- Black lower side panel of a delivery vehicle, from the battery hatch over the right front wheel.
- Datum: front axle, road, vehicle centre line.
- Hatch ends at -326.
- Frame face at 397 from the centre. M5 threads at -314, heights 345 and 420, in heads 8 across that stand 0.5 proud.
- Upper fixing: 4.2 mm screw at +55, height 480, shared with a white cover whose inner face is at 399.5.
- White covers end on a circle of radius 258 about +3, height 185, and behind +3 on a level edge at height 443; the skirt shows inside the circle and below that edge, and runs behind the side cover, which ends at +113.
- Tyre: radius 200, axle height 200, rises 29 and steers 34°.
- Keep 140 above the road and within 420 of the centre.
- Sun, grit, kicks; up to 40 K from fitting temperature.
- 150 a year.

At 150 a year a panel this long suits vacuum forming. ASA stands sunlight and needs no paint. The wall is 2.5 mm after forming, and the outline, arch and slot are routed.

The flat field fills the 2.5 mm between the frame at 397 mm and the white cover at 399.5. Round the arch and along the foot the sheet steps out 12 mm. That trim stiffens the panel where it gets kicked. The skirt ends at +105, behind the last 8 mm of the side cover and 50 mm past the upper screw.

The arch is cut at radius 235 about the axle, which leaves 6 mm over the tyre at full rise. Ahead of +105 the white covers border the arch, at their radius of 258. A skirt carried on down to axle height would be a mere band there, 9 mm wide at +105, with nothing to hold its lower end. That neck would be too weak for a kick: 10 N at the lower end, some 200 mm away, would put about 100 MPa on its section modulus of some 20 mm³, and ASA yields near 45. The corner where the arch meets the skirt's front end is rounded to 6 mm, so no sharp tip points forward.

Two 8.5 mm holes fit over the thread heads and locate the rear end. The upper screw, 369 mm away, sits in a slot of 8 × 4.8 mm. Over 40 K the panel grows about 1.2 mm there, and the slot allows 1.9.

The part in CadQuery (millimetres):

```python
"""Front skirt: x to the right from the centre line, y forward from the rear axle (the front axle is at 985), z up from the road."""

import math
import cadquery as cq

WHEELBASE = 985
TYRE_R = 200
AXLE_Z = TYRE_R
COVER_T = 2.5  # wall after forming
COVER_X = 402
ARCH_R = 235
LIP_CENTRE, LIP_Z, LIP_R, LIP_H = 988, 185, 256, 12  # foot of the raised trim round the arch
SKIRT_LOW, SKIRT_TOP, SILL_Z = 162, 498, 256
SKIRT_END = 1244  # of the panel before its cuts
HATCH_Y = 660
NOSE_Y = 1100  # where the white front cover begins
SIDE_SCREW_Y, COVER_SCREW_Z = 1040, 480
SIDE_SLOT_L = 8  # under the head of the outer screw
SKIRT_SCREW_Z, SKIRT_SCREW_OFF = (345, 420), 11
SHEET_CLEAR = 4.8
SKIRT_X = COVER_X - COVER_T  # the flat of the skirt lies behind the side cover
M5_NUT_HEAD_D = 8
FIELD_R = 18  # corner between the sill and the arch

y0 = HATCH_Y + 1
play = 0.5


def tan(degrees):
    return math.tan(math.radians(degrees))


def field(x, grow):
    """Outline of the sunk field at x, grown towards the sill and the arch."""
    arch_r = LIP_R - 4
    cz = SILL_Z + FIELD_R
    cy = LIP_CENTRE - math.sqrt((arch_r + FIELD_R) ** 2 - (cz - LIP_Z) ** 2)
    a = math.atan2(LIP_Z - cz, LIP_CENTRE - cy)  # from the corner's centre to the arch's
    mid = (a - math.pi / 2) / 2
    r, lip = FIELD_R + grow, arch_r - grow

    def on_arch(angle):
        return (LIP_CENTRE + lip * math.cos(angle), LIP_Z + lip * math.sin(angle))

    end = math.pi / 4
    high = SKIRT_TOP + 102
    return (
        cq.Workplane("YZ", origin=(x, 0, 0))
        .moveTo(y0 - 60, high)
        .lineTo(y0 - 60, SILL_Z - grow)
        .lineTo(cy, SILL_Z - grow)
        .threePointArc(
            (cy + r * math.cos(mid), cz + r * math.sin(mid)),
            (cy + r * math.cos(a), cz + r * math.sin(a)),
        )
        .threePointArc(on_arch((a + math.pi + end) / 2), on_arch(end))
        .lineTo(LIP_CENTRE + high - LIP_Z, high)
        .close()
        .val()
    )


def skirt_body(w):
    """A panel whose flat field is sunk between the trims of the arch and the sill."""
    slope = 38  # of the field's rim, from the x axis
    lean = w * tan(45 - slope / 2)
    depth = LIP_H + 4
    face_x = SKIRT_X + LIP_H - w

    sunk = cq.Workplane(
        obj=cq.Solid.makeLoft(
            [field(SKIRT_X - w, lean), field(SKIRT_X - w + depth, lean + depth * tan(slope))],
            True,
        )
    )
    sunk = (
        sunk.faces("<X")
        .edges()
        .filter(lambda e: e.Center().y > y0 - 50 and e.Center().z < 450)
        .fillet(5 + w)
    )

    body = (
        cq.Workplane("XZ", origin=(0, NOSE_Y, 0))
        .polyline([
            (SKIRT_X - 62, SKIRT_LOW - 22 + w),
            (face_x, SKIRT_LOW - 2 + w),
            (face_x, SKIRT_TOP + 50),
            (SKIRT_X - 62, SKIRT_TOP + 50),
        ])
        .close()
        .extrude(NOSE_Y - y0 + 20)
        .edges("|Y").edges(">X").edges("<Z")
        .fillet(12 - w)
        .cut(sunk)
    )
    # the rim of the field
    return (
        body.faces(">X")
        .edges()
        .filter(lambda e: y0 - 19 < e.Center().y < NOSE_Y - 1 and e.Center().z > 220)
        .fillet(8 - w)
    )


# the front arch with all that lies ahead of the skirt's end, 10 behind the front cover
front_cut = (
    cq.Workplane("YZ", origin=(300, 0, 0))
    .center(WHEELBASE, AXLE_Z)
    .circle(ARCH_R)
    .extrude(200)
    .union(
        cq.Workplane("YZ", origin=(300, 0, 0))
        .center(NOSE_Y + 140, 300)
        .rect(300, 600)
        .extrude(200)
    )
    .edges("|X")
    .edges(cq.selectors.BoxSelector((300, NOSE_Y - 20, 300), (500, NOSE_Y, SKIRT_TOP)))
    .fillet(6)
)

screw_holes = (
    cq.Workplane("YZ", origin=(COVER_X - 10, 0, 0))
    .pushPoints([(HATCH_Y + SKIRT_SCREW_OFF, z) for z in SKIRT_SCREW_Z])
    .circle((M5_NUT_HEAD_D + play) / 2)
    .extrude(10)
)

# the skirt grows along the steel frame in this slot
side_slot = (
    cq.Workplane("YZ", origin=(COVER_X - 10, 0, 0))
    .center(SIDE_SCREW_Y, COVER_SCREW_Z)
    .slot2D(SIDE_SLOT_L, SHEET_CLEAR)
    .extrude(10)
)

back_x = SKIRT_X - COVER_T
bounds = (
    cq.Workplane("XY")
    .box(500 - back_x, SKIRT_END - y0, SKIRT_TOP - 100, centered=False)
    .translate((back_x, y0, 100))
)

result = (
    skirt_body(0)
    .cut(skirt_body(COVER_T))
    .intersect(bounds)
    .cut(front_cut)
    .cut(screw_holes)
    .cut(side_slot)
)
```
